- Two fixed arms of a drone are each held at the hub's rim by this part, without any play.
- The arm is a 16 mm tube, lying midway between two plates whose inner faces are 21 mm apart.
- From the tube's axis, both plates have 2.9 mm holes at 10.5 and 18 mm to one side, for M2.5 hardware.
- It has to go on from the tube's free outer end.
- Full thrust pushes the tube up with 127 N here, and rotors shake it at 82 to 138 Hz.
- Outdoors, -10 to 45 °C, damp.
- Yearly need: 6,000.

"Without play" rules out a plain bore, because a tube that slides in has clearance. The bore is 16.1 mm, and a 1.2 mm slit runs from it through the post to a notch in the back. A bolt through both plates, 10.5 mm from the axis, crosses the slit and draws it shut on the tube. Closing it by about 0.3 mm takes up the 0.1 mm of clearance.

The bolt's 2.7 mm hole leaves 1.1 mm to the bore, so the bolt clears the tube. At 18 mm each face has a hole for a heat-set M2.5 insert.

It is injection moulded in PA6-GF30, stiff enough for a clamp that need not spring daily. Bore and slit lie along the draw; slides core the post from the plate faces. The ring is 9 mm wide, so 127 N bears on the bore with 127 / (9 × 16) = 0.9 MPa. The wall is 2.4 mm over and under the tube.

The model, in FreeCAD:

```python
"""Arm ring. It slides on from the tube's outer end. Its post is slit from the bore to the notch, and the bolt draws it shut."""

import math

import FreeCAD as App
import Part
from FreeCAD import Vector

HUB_GAP = 21
DRAFT = 1
M25_CLOSE = 2.7
INSERT_HOLE_D = 3.5
TUBE_D = 16
SEAT_PLAY = 0.1  # the tube slips into its seat, and the bolt draws the seat shut
SEAT_D = TUBE_D + SEAT_PLAY
CLIP_W = 9
CLIP_BACK = 22
CLIP_NOTCH_X, CLIP_NOTCH_D = 17, 8
CLIP_SCREWS, CLIP_HOLE_DEPTH = (9, 18), 5.2
CLIP_POCKET = (1.8, 5.8)  # cores out the post between its screws
RING_TIP, RING_FLAT, RING_SLIT = -11.5, 5.5, 1.2  # a fixed arm lies in a slit ring on a post, which bears on both plates
RING_BOLT_X = 10.5  # its inner screw runs through both plates and across the slit, so it stands clear of the tube

top = HUB_GAP / 2


def both_sides(half):
    """A closed outline from its half on +y, given from -x to +x."""
    return [(x, -y) for x, y in half] + list(reversed(half))


def polygon(points, z):
    corners = [Vector(x, y, z) for x, y in points]
    return Part.makePolygon(corners + corners[:1])


# Each outline is drawn at height z, with its sides moved out by grow.

def bore(grow, z):
    return Part.Wire(Part.makeCircle(SEAT_D / 2 + grow, Vector(0, 0, z)))


def slit(grow, z):
    half = RING_SLIT / 2 + grow
    return polygon(both_sides([(0, half), (CLIP_NOTCH_X, half)]), z)


def tip(grow, z):
    """All that lies outside the ring's flat tip and its two slopes."""
    slope = math.atan2(top + 1 - RING_FLAT, 1 - RING_FLAT - RING_TIP)
    drop = grow * math.tan((math.pi / 2 - slope) / 2)
    return polygon(both_sides([
        (RING_TIP - 2, top + 1 - drop),
        (1 - RING_FLAT + grow, top + 1 - drop),
        (RING_TIP + grow, RING_FLAT - drop),
    ]), z)


def notch(grow, z):
    """The round notch, open to the post's back."""
    half = CLIP_NOTCH_D / 2
    shift = grow * math.tan(math.pi / 8)  # along the sides of a 45 degree corner
    points = both_sides([
        (CLIP_NOTCH_X, half + grow),
        (CLIP_BACK - 1 - shift, half + grow),
        (CLIP_BACK - grow, half + 1 + shift),
        (CLIP_BACK - grow, top + 1),
        (CLIP_BACK + 2, top + 1),
    ])
    corners = [Vector(x, y, z) for x, y in points]
    arc = Part.Arc(corners[-1], Vector(CLIP_NOTCH_X - half - grow, 0, z), corners[0])
    return Part.Wire(Part.makePolygon(corners).Edges + [arc.toShape()])


def pocket(grow, z, pocket_x):
    """A rectangle with rounded corners."""
    radius = 0.6
    dx, dy = CLIP_POCKET[0] / 2 - radius, CLIP_POCKET[1] / 2 - radius
    arcs = [
        Part.makeCircle(radius + grow, Vector(pocket_x + x, y, z), Vector(0, 0, 1), angle, angle + 90)
        for x, y, angle in [(dx, dy, 0), (-dx, dy, 90), (-dx, -dy, 180), (dx, -dy, 270)]
    ]
    edges = []
    for arc, following in zip(arcs, arcs[1:] + arcs[:1]):
        edges += [arc, Part.makeLine(arc.Vertexes[-1].Point, following.Vertexes[0].Point)]
    return Part.Wire(edges)


def drafted(outline, angle):
    """A cutter across the post, widening by the angle to each side of the parting line at y = 0."""
    reach = CLIP_W / 2 + 1
    grow = reach * math.tan(math.radians(angle))
    cutter = Part.makeLoft([outline(grow, -reach), outline(0, 0), outline(grow, reach)], True, True)
    cutter.rotate(Vector(0, 0, 0), Vector(1, 0, 0), 90)
    return cutter


def post_cores(inserts, pocket_x):
    """The insert holes and the pocket between the screws, from a post's upper face."""
    floor = top - CLIP_HOLE_DEPTH
    height = CLIP_HOLE_DEPTH + 1
    grow = height * math.tan(math.radians(DRAFT))
    cores = [Part.makeCylinder(INSERT_HOLE_D / 2, height, Vector(x, 0, floor)) for x in inserts]
    cores.append(Part.makeLoft([pocket(0, floor, pocket_x), pocket(grow, floor + height, pocket_x)], True, True))
    return cores


def ring_cores():
    """With the bolt's hole, down to the slit."""
    cores = post_cores(CLIP_SCREWS[1:], (RING_BOLT_X + M25_CLOSE / 2 + CLIP_SCREWS[1] - INSERT_HOLE_D / 2) / 2)
    cores.append(Part.makeCylinder(M25_CLOSE / 2, top + 1, Vector(RING_BOLT_X, 0, 0)))
    return cores


# A post between the plates, with its notch and cores. The tube lies along y, in the opening.
post = Part.makeBox(
    CLIP_BACK + 1 - (RING_TIP - 1), CLIP_W, HUB_GAP,
    Vector(RING_TIP - 1, -CLIP_W / 2, -top),
)
for outline in (bore, slit, tip):
    post = post.cut(drafted(outline, DRAFT / 2))
post = post.cut(drafted(notch, DRAFT))
for core in ring_cores():
    post = post.cut(core)
    post = post.cut(core.rotated(Vector(0, 0, 0), Vector(1, 0, 0), 180))

result = post.removeSplitter()
Part.show(result)
```
